Carries the drive of a toy vehicle from its gearbox into the track unit. Distances in mm from the blind end of the inner bearing's seat.

- Two bronze bushes, bore 4: at 1.1 to 5.1 and 21 to 25.
- Acetal gear, bore 3.87, to be fixed at 8.9 to 13.2.
- Nylon clutch hub, pushed on from the outer end; it starts at 30.5 and can take the shaft up to 39.8. It must not turn on it.
- Load: up to 0.21 N m, with a 22 N side force from gear teeth at 42.7.
- 1,540 rpm, greased, occasional damp.
- 100,000 a year at a toy's price.

A flat or a cross pin would need machining, and a nylon hub wants a large driving surface. I form a hexagon, 3.4 mm across flats and 9.5 long, on the outer end. Its corners measure 3.93 mm and lie within the 3.95 mm wire, so one blow in a die makes it. The section shrinks by only 18%.

That makes it a cold-formed part in C10C steel, cut from wire with hardly any waste. The gear's seat is knurled afterwards, and plating keeps rust away.

Bending is highest at two places. The side force acts 12.4 mm beyond the hexagon's root: 22 N x 12.4 mm over a section modulus of 4.1 mm³ gives 67 MPa. In the middle of the outer bush, 19.7 mm from the force, it is 72 MPa. Both are low for this steel.

The shaft is 39.7 mm long, with 0.05 mm of clearance in the bushes. A 0.3 mm chamfer leads its inner end into the bush.

CAD program (CadQuery, mm):

```python
"""Output shaft, with z pointing outward; the blind end of the inner bearing's seat, from which the brief measures, is at z = 26.2."""

import math

import cadquery as cq

SHAFT_D, SHAFT_HEX = 3.95, 3.4
SHAFT_Y = 26.3, 56.5, 66            # inner end, start of the hexagon, outer end

start, step, end = SHAFT_Y
shaft = (
    cq.Workplane("XY", origin=(0, 0, start))
    .circle(SHAFT_D / 2)
    .extrude(step - start)
    .faces("<Z")
    .chamfer(0.3)
)
hexagon = (
    cq.Workplane("XY", origin=(0, 0, step))
    .polygon(6, SHAFT_HEX / math.cos(math.pi / 6))
    .extrude(end - step)
)

result = shaft.union(hexagon)
```
